An inductive proximity sensor, M18×1, 62 mm long and 70 g, sits on a bar at a robot's elbow and needs a bracket. The bar's face is 40 mm wide and has two M4 threads 28 mm apart, 8 mm from one edge. The sensor's axis runs parallel to that face, square to the line of the threads and midway between them, 20 to 28 mm off the face. It is clamped between two hexagons of 24 mm across flats. The arm swings at up to 152°/s in workshop air. Yearly need: 500.

A 70 g sensor asks for stiffness rather than strength, and one right-angle fold gives it. I laser-cut the bracket from 3 mm DC01, bend it once and zinc-plate it.

The foot is 48 × 20 mm, with two 4.5 mm holes 28 mm apart. Their centres lie 8 mm from the foot's edge, which therefore ends level with the bar. The upright leg is as wide as the foot and 40 mm high, with an 18.5 mm hole for the sensor.

That hole sits 24 mm above the bar. The corners of a 24 mm hexagon reach 13.9 mm from the centre, so they stay 4 mm above the bend and 2 mm inside the leg's top edge. One thin nut clamps the sensor's own hexagon against the leg.

CAD program (CadQuery, mm):

```python
"""Sensor bracket."""

import cadquery as cq

CLEAR = {3: 3.4, 4: 4.5, 5: 5.5, 6: 6.6, 8: 9, 10: 11, 12: 14, 16: 18}
t = 3

# A sheet with its flange bent up square, on an inner radius of one thickness.
piece = (
    cq.Workplane("YZ")
    .moveTo(20, 0)
    .lineTo(0, 0)
    .tangentArcPoint((-2 * t, 2 * t), relative=False)
    .lineTo(-2 * t, 40)
    .lineTo(-t, 40)
    .lineTo(-t, 2 * t)
    .tangentArcPoint((0, t), relative=False)
    .lineTo(20, t)
    .close()
    .extrude(24, both=True)
    .edges("|Y and >Z")
    .fillet(4)
)

piece = (
    piece.copyWorkplane(cq.Workplane("XY"))
    .pushPoints([(s, 12) for s in (-14, 14)])
    .circle(CLEAR[4] / 2)
    .cutThruAll()
)

piece = (
    piece.copyWorkplane(cq.Workplane("XZ"))
    .pushPoints([(0, 24)])
    .circle(18.5 / 2)
    .cutThruAll()
)

result = piece
```
